- Mounts one 6.35 mm jack in the back of a guitar speaker cabinet.
- Datum: jack axis, at the panel's outer face, which lies 5 inside the cabinet's rim. Nothing fixed may pass the rim.
- Panel: 12 mm plywood with a 28 mm hole, and three 2 mm pilots on a 20 radius at 90° (up), 210° and 330°.
- Jack: 3/8-32 bushing, 9.5 across and 7 long, with a 0.6 lock washer behind the mount. In front, a washer 18 x 0.8 and a nut 12.7 across flats, 2.4 thick, turned with a socket.
- Angled plugs must seat on the bushing, not on the nut or plate.
- The next jack is 61 away.
- Load: 100 N down on the plug, 45 behind the rim.
- 10,000 a year.

Glass-filled nylon is stiff and tough, and 10,000 a year suits an injection mould.

The jack can't clamp directly on 12 mm of wood with a 7 mm bushing, so a cup 23 across and 3.5 deep gives it a floor of 2.5. Washer and nut take 3.2 of the depth and stay below the face, while the bushing stands 0.4 proud for angled plugs. A socket fits round the nut.

The flange is 51 across, 10 short of the next one, and 2 thick. With a 2.4 mm screw head it ends 0.6 inside the rim.

The knock acts 50 mm from the panel, 5 Nm. The plate rocks on its lower edge, and its top screw sees about 90 N.

Walls of 2 to 2.5 mm cool evenly, 3° of draft frees the cup, and small radii ease its inside corners. The bore is 9.7 and the screw holes 3.2.

The part in CadQuery (millimetres):

```python
"""Jack plate. A flange on z = 0 with a cup that sinks the jack's nut below its face."""

from math import cos, radians, sin
import cadquery as cq

PLATE_D, PLATE_T, PLATE_EDGE_R, PLATE_SCREW_R, CUP_D = 51, 2, 1.5, 20, 23
CUP_DEPTH = 3.5
CUP_FLOOR = 2.5
CUP_DRAFT = 3
CUP_BACK = CUP_DEPTH + CUP_FLOOR - PLATE_T
BUSH_D = 9.5
PLATE_HOLES = [(PLATE_SCREW_R * cos(radians(a)), PLATE_SCREW_R * sin(radians(a))) for a in (90, 210, 330)]
SMALL_CLEAR_D = 3.2

# "YX" faces down, so the cup and its pocket narrow towards the back
cup = cq.Workplane("YX").circle(CUP_D / 2 + PLATE_T).extrude(CUP_BACK, taper=CUP_DRAFT)
pocket = (
    cq.Workplane("YX", origin=(0, 0, PLATE_T))
    .circle(CUP_D / 2)
    .extrude(CUP_DEPTH, taper=CUP_DRAFT)
)

plate = (
    cq.Workplane("XY")
    .circle(PLATE_D / 2)
    .extrude(PLATE_T, taper=CUP_DRAFT)
    .union(cup)
    .cut(pocket)
)
plate = plate.faces(">Z").edges().fillet(PLATE_EDGE_R)
plate = plate.faces("<Z").edges().fillet(2)

# the rim of the pocket's floor and the corner between cup and flange
reach = CUP_D / 2 + PLATE_T + 1
plate = plate.edges(
    cq.selectors.BoxSelector(
        (-reach, -reach, PLATE_T - CUP_DEPTH - 0.1),
        (reach, reach, 0.1),
        boundingbox=True,
    )
).fillet(PLATE_T / 4)

result = (
    plate.faces(">Z")
    .workplane(origin=(0, 0, PLATE_T))
    .hole(BUSH_D + 0.2)
    .pushPoints(PLATE_HOLES)
    .hole(SMALL_CLEAR_D)
)
```
